The body of a survey drone is made of an upper and a lower plastic shell, 1.3 mm thick, which meet edge to edge at mid-height. This part lies behind the seam and joins them between two arm sockets.

- Measured from the body's centre at seam height, the outer skin lies at 169.2, 172.1, 177.4, 183.7 and 190.4 mm at bearings of 12, 20, 30, 40 and 50°.
- 6 mm above the seam the skin has curved inward by 1.2 mm, and 6 mm below it by 0.9 mm.
- Sockets 33 mm across pass through the seam at 0 and 60°.
- An aerial stands inside at 30°; stay within 10 mm of the skin.
- The same joint occurs in all four quarters of the body, mirrored from one to the next.
- Load: a hand gripping the body shears the seam with 50 N.
- -40 to +45 °C, rain outside.
- 200 a year.

The strip has to follow a doubly curved skin, which rules out cut flat stock. At 200 a year a mould isn't worth its price, so it is sintered in PA12.

It runs from 12 to 50°, about 118 mm, and ends well clear of both sockets. At 12 mm high it laps each shell by 6 mm. The 50 N then shears the glue by 50 / (118 x 6) = 0.07 MPa, which is very little. The strip is 2.2 mm thick, and its outer face lies 0.2 mm inside the shells to leave room for the glue.

Neighbouring quarters are mirror images, which would call for two hands. I shape the upper half to the upper shell and mirror it downward, so the strip is the same either way up and one part serves all four places. The lower shell curves in a little less, so its glue is up to 0.3 mm thicker at the strip's edge.

The part in CadQuery (millimetres):

```python
"""Side strip."""

import math
import cadquery as cq

ARM_ANGLES = (300, 0, 60, 120, 180, 240)
JOINT_R = 317
ARM_D = 36
BODY_A, BODY_B, FULLNESS = 167, 200, 2.2
DOME = 51
STUB_BLEND = 26
SHELL_T, GLUE = 1.3, 0.2
LINING = SHELL_T + GLUE
STUB_END = JOINT_R - 0.3
STRIP_T = 2.2
STRIP_H = 12


def polar(radius, angle):
    return radius * math.cos(math.radians(angle)), radius * math.sin(math.radians(angle))


def blended(a, b, width):
    """The smaller of two distances, rounded over width where they meet."""
    return min(a, b) - width / 6 * max(1 - abs(a - b) / width, 0) ** 3


def off_skin(x, y, z):
    """How far a point lies outside the body's upper half: an oval lens, blended into six round stubs."""
    u, v, w = abs(x) / BODY_A, abs(y) / BODY_B, z / DOME
    plan = (u ** FULLNESS + v ** FULLNESS) ** (1 / FULLNESS) + 1e-9
    level = math.hypot(plan, w)
    slope = math.hypot(
        plan * (u / plan) ** (FULLNESS - 1) / BODY_A,
        plan * (v / plan) ** (FULLNESS - 1) / BODY_B,
        w / DOME,
    )
    lens = (level - 1) * level / slope
    across = polar(math.hypot(x, y), math.remainder(math.degrees(math.atan2(y, x)), 60))[1]
    radius = math.hypot(across, z) + 1e-9
    return blended(lens, radius - ARM_D / 2, STUB_BLEND)


def skin_normal(point, step=0.01):
    x, y, z = point.toTuple()
    return cq.Vector(
        off_skin(x + step, y, z) - off_skin(x - step, y, z),
        off_skin(x, y + step, z) - off_skin(x, y - step, z),
        (off_skin(x, y, z + step) - off_skin(x, y, z - step)) * (abs(z) > step),
    ).normalized()


def skin_point(way):
    """Where the ray from the body's centre meets the skin."""
    (x, y, z), near, far = way.normalized().toTuple(), 10, 400
    for _ in range(30):
        mid = (near + far) / 2
        near, far = (mid, far) if off_skin(x * mid, y * mid, z * mid) < 0 else (near, mid)
    return cq.Vector(x, y, z) * near


def stringer(arm, roll, count=34):
    """Skin points with their normals, from the plane between two arms out to the stub's end; roll is the angle about the arm."""
    level, height = polar(1, roll)
    out = cq.Vector(*polar(1, arm), 0)
    side = cq.Vector(*polar(level, arm + 90), height)
    first, last = math.atan2(math.tan(math.pi / 6), abs(level)), math.atan2(ARM_D / 2, STUB_END)

    def at(share):
        angle = first * (last / first) ** share
        return skin_point(out * math.cos(angle) + side * math.sin(angle))

    fine, root = [at(k / 60) for k in range(61)], skin_point(out + side * 0.13)
    run = [0]
    for a, b in zip(fine, fine[1:]):
        run.append(run[-1] + (b - a).Length * (1 + 2.5 * math.exp(-((b - root).Length / 35) ** 2)))

    points = [fine[0]]
    for k in range(1, count):
        s = run[-1] * k / count
        i = max(j for j in range(60) if run[j] <= s)
        points.append(at((i + (s - run[i]) / (run[i + 1] - run[i])) / 60))
    points.append(out * STUB_END + side * (ARM_D / 2))
    return [(p, skin_normal(p)) for p in points]


def half_body(depth):
    """The solid so far inside the skin, above the arm axes: one loft for each arm's sector."""
    rolls = (0, 4, 9, 15, 22, 30, 39, 49, 59, 69, 79, 90)
    faces, rim = [], []
    for arm in ARM_ANGLES:
        quarters = [
            [[p - n * depth for p, n in stringer(arm, 90 + way * (90 - roll))] for roll in rolls]
            for way in (-1, 1)
        ]
        frames = [
            cq.Wire.assembleEdges([
                cq.Edge.makeSpline([line[k] for line in quarter], parameters=list(range(len(rolls))))
                for quarter in quarters
            ])
            for k in range(len(quarters[0][0]))
        ]
        # The frames are open below: only the two skin faces of the loft count
        sector = cq.Solid.makeLoft(frames).Faces()[:2]
        chord = cq.Edge.makeLine(quarters[0][0][-1], quarters[1][0][-1])
        end = cq.Wire.assembleEdges([*frames[-1].Edges(), chord])
        faces += [*sector, cq.Face.makeFromWires(end)]
        rim += [chord, *(e for f in sector for e in f.Edges() if abs(e.positionAt(0.5).z) < 1e-3)]
    faces.append(cq.Face.makeFromWires(cq.Wire.assembleEdges(rim)))
    return cq.Solid.makeSolid(cq.Shell.makeShell(faces)).fix()


first = 12
last = 50

wedge = (
    cq.Workplane("XY")
    .polyline([polar(100, first), polar(300, first), polar(300, last), polar(100, last)])
    .close()
    .extrude(STRIP_H / 2, both=True)
)

# What lies of the wedge in a layer under the skin
upper = wedge.intersect(cq.Workplane(obj=half_body(LINING))).cut(
    cq.Workplane(obj=half_body(LINING + STRIP_T))
)

result = upper.union(upper.mirror("XY"))
```
